Customers screw their load to the front of an electric cylinder's hollow rod. This piece closes the rod and gives them the thread.

Zero is the rod's front face, with z pointing to the load.
- Rod: 25.32 mm outside, internal thread M23 x 1, room for 13 mm of spigot. The face is flat from 23 to 24.7 mm.
- Load: 5/8-18 UNF female, at least 16 mm (one diameter) of thread.
- The cylinder's head, with a 25.4 mm bush, is slid on over this piece during assembly.
- Retracted against its stop, the rod's face stands only 0.3 mm out of the mounting flange. A spanner must still hold the piece there.
- It may stand out of the rod by 16 mm at most.
- Thrust 2,670 N, push and pull.
- Dust must not enter the rod here. 0 to 60 °C.
- 3,000 needed yearly.

To keep the piece short, the load's thread runs back into the spigot. Only 14 mm stands out of the rod, yet there are 17 mm of 5/8-18 thread. The drill's point ends about 2.6 mm short of the spigot's end, so the rod stays closed.

The collar has the rod's own 25.32 mm diameter: it passes the bush and seats on the rod's whole flat face. The spigot is M23 x 1, 13 mm long, with a relief of 21.6 mm at its root so that the collar pulls up tight. That relief, around the inner thread, is the weakest section: 168 mm², or 16 MPa at 2,670 N.

Two flats, 22.2 mm apart, cover the front 9.5 mm. They begin 4.5 mm from the rod's face, so a spanner clears the flange even when retracted. Free-cutting steel suits a part that is mostly turning and tapping, with the flats milled after. Zinc plating keeps off rust.

CAD program (CadQuery, mm):

```python
"""Rod end."""

import math
import cadquery as cq

SPIGOT_THREAD = (23, 1)
ROD_THREAD = (15.875, 1.411)  # 5/8-18 UNF for the load
SLEEVE_BORE = 25.4
TUBE_D = SLEEVE_BORE - 0.08
ROD_END_L, ROD_SPIGOT_L, ROD_RELIEF, ROD_FLATS, ROD_FLATS_L = 14, 13, (21.6, 2), 22.2, 9.5
ROD_TAP, ROD_DRILL, ROD_TAP_DRILL, ROD_CHAMFER = 17, 20, 14.5, 1


def rise(length, angle):
    return length * math.tan(math.radians(angle))


def profile(*points):
    """Half a section through the axis, from (diameter, z) points."""
    return cq.Workplane("XZ").polyline([(d / 2, z) for d, z in points]).close()


def blind_hole(d, depth, thread_d=0, thread_depth=0):
    """A drilled hole with its point, entering at the origin toward -z."""
    mouth = [(thread_d, 0), (thread_d, -thread_depth), (d, -thread_depth)] if thread_d else [(d, 0)]
    half = profile((0, 0), *mouth, (d, -depth), (0, -depth - rise(d / 2, 31)))
    return half.revolve(360, (0, 0, 0), (0, 1, 0))


d, (relief_d, relief_l) = SPIGOT_THREAD[0], ROD_RELIEF
rod_end = (
    profile(
        (0, -ROD_SPIGOT_L),
        (d - 2 * ROD_CHAMFER, -ROD_SPIGOT_L),
        (d, ROD_CHAMFER - ROD_SPIGOT_L),
        (d, -relief_l),
        (relief_d, -relief_l),
        (relief_d, 0),
        (TUBE_D, 0),
        (TUBE_D, ROD_END_L - ROD_CHAMFER),
        (TUBE_D - 2 * ROD_CHAMFER, ROD_END_L),
        (0, ROD_END_L),
    )
    .revolve(360, (0, 0, 0), (0, 1, 0))
    .cut(blind_hole(ROD_TAP_DRILL, ROD_DRILL, ROD_THREAD[0], ROD_TAP).translate((0, 0, ROD_END_L)))
)

flats = (
    cq.Workplane("XY", origin=(0, 0, ROD_END_L))
    .pushPoints([(0, (ROD_FLATS + TUBE_D) / 2), (0, -(ROD_FLATS + TUBE_D) / 2)])
    .rect(TUBE_D, TUBE_D)
    .extrude(-ROD_FLATS_L)
)

result = rod_end.cut(flats)
```
